A wire frame round a cutting torch must break away when it hits something. Its carrier hangs by two magnets, one under each side of an aluminium slide. This part gives a magnet something to hold to.

- It is fixed under the slide's 10 mm thick side cheek, which has two M5 threads in its lower edge, 24 mm apart.
- The magnet is 15 mm in diameter. Its centre is 26 mm ahead of the front thread, on the same line.
- The screws' domed heads, 9.5 mm across, stand below this part and locate the carrier.
- The cheek's edge ends 37 mm ahead of the magnet's centre and 17 mm behind the rear thread.
- The carrier should part at a blow of about 100 N.
- Spatter and damp air. 40 a year.

Aluminium won't hold a magnet, so the slide needs a patch of magnetic steel. I laser cut it from 4 mm S235 and zinc plate it; stainless 304 would resist rust but hardly attract the magnet.

The strip is 24 x 74 mm. It reaches 4.5 mm past the magnet on both sides and in front, so the magnet's whole face bears on steel even if the carrier settles slightly off. Four millimetres is thick enough to carry the flux of a 15 mm magnet without choking the pull.

Two 5.5 mm holes, 24 mm apart, take the M5 screws. The heads are left proud, not sunk, because they locate the carrier. The nearest head stays about 14 mm from the magnet's edge, so the carrier keeps solid material between its two pockets. The corners are rounded 3 mm.

The part in build123d (millimetres):

```python
"""Frame keeper. The threads lie on x = 0, the rear one at y = -102, and -y is ahead; the magnet holds to z = 0, and the top meets the cheek."""

from build123d import *

CUT = Mode.SUBTRACT
CLEAR = {3: 3.4, 4: 4.5, 5: 5.5, 6: 6.6, 8: 9, 10: 11, 12: 13.5, 16: 17.5}
CARRIER_SCREWS = (-126, -102)
KEEPER = (24, -164, -90, 4)


def span(x0, x1, y0, y1, r=0, mode=Mode.ADD):
    """A rectangle between limits, in the open sketch."""
    with Locations(((x0 + x1) / 2, (y0 + y1) / 2)):
        if r:
            RectangleRounded(abs(x1 - x0), abs(y1 - y0), r, mode=mode)
        else:
            Rectangle(abs(x1 - x0), abs(y1 - y0), mode=mode)


def holes(points, d):
    """Round holes, in the open sketch."""
    with Locations(*points):
        Circle(d / 2, mode=CUT)


width, front, rear, t = KEEPER
with BuildPart() as part:
    with BuildSketch():
        span(-width / 2, width / 2, front, rear, 3)
        holes([(0, y) for y in CARRIER_SCREWS], CLEAR[5])
    extrude(amount=t)

result = part.part
```
